- Ties a trailer mover's tower to its aluminium deck.
- Datum: the deck's surface and the tower's axis.
- The deck is a channel 84 wide. Grooves on both sides widen it to 104.8 under lips whose undersides are 5.4 above the deck. The plate slides in from the end.
- Four M5 set screws come down through the lips, 47.5 to each side and 28.5 ahead and behind.
- The tower's steel socket, 60 across, stands on the plate, with a spigot of 20, 4 long, below. It is joined for good.
- Worst load: 2,600 N of pull, 340 above the deck, so 880 N m, with 2,940 N downward.
- Rain stands in the channel. 1,000 a year.

The moment tries to lift one end of the plate, and the lips must hold it down. The plate is therefore 104 wide and 114 long, to spread that force along the grooves.

It is laser cut from 6 mm S355, which welds well to the socket. The lips admit only 5.4, so the edges are milled down to 5 outside a middle strip 83 wide. A plain 5 mm plate would be stressed 44 percent more beside the socket, since bending strength goes with the square of the thickness.

The central hole of 20.3 places the socket for welding. Four dimples, 5.5 across and 3 deep, take the set screws' tips, which stop the plate from sliding along the channel. Zinc plating follows the welding. The strip beside the weld is the weak spot and needs a load test.

The model, in CadQuery:

```python
"""Foot plate."""

import cadquery as cq

CHANNEL_X = 42
FOOT_W = 104
FOOT_L = 114
FOOT_T = 6
FOOT_SCREW_X = 47.5
FOOT_SCREW_Y = 28.5
DIMPLE = (5.5, 3)
FOOT_EDGE, FOOT_MIDDLE = 5, 2 * CHANNEL_X - 1  # its edges are milled down to pass under the deck's lips
SOCKET_SPIGOT = (20, 4)
FOOT_SCREWS = [(x * FOOT_SCREW_X, y * FOOT_SCREW_Y) for x in (1, -1) for y in (1, -1)]

foot = (
    cq.Workplane("XY")
    .box(FOOT_W, FOOT_L, FOOT_T, centered=(True, True, False))
    .edges("|Z")
    .fillet(3)
    .faces(">Z")
    .workplane()
    .hole(SOCKET_SPIGOT[0] + 0.3)
)
foot = (
    foot.copyWorkplane(cq.Workplane("XY", origin=(0, 0, FOOT_T)))
    .pushPoints([(-FOOT_W / 2, 0), (FOOT_W / 2, 0)])
    .rect(FOOT_W - FOOT_MIDDLE, FOOT_L)
    .cutBlind(-(FOOT_T - FOOT_EDGE))
)
foot = (
    foot.copyWorkplane(cq.Workplane("XY", origin=(0, 0, FOOT_EDGE)))
    .pushPoints(FOOT_SCREWS)  # seats for the set screws' tips
    .hole(DIMPLE[0], DIMPLE[1])
)

result = foot
```
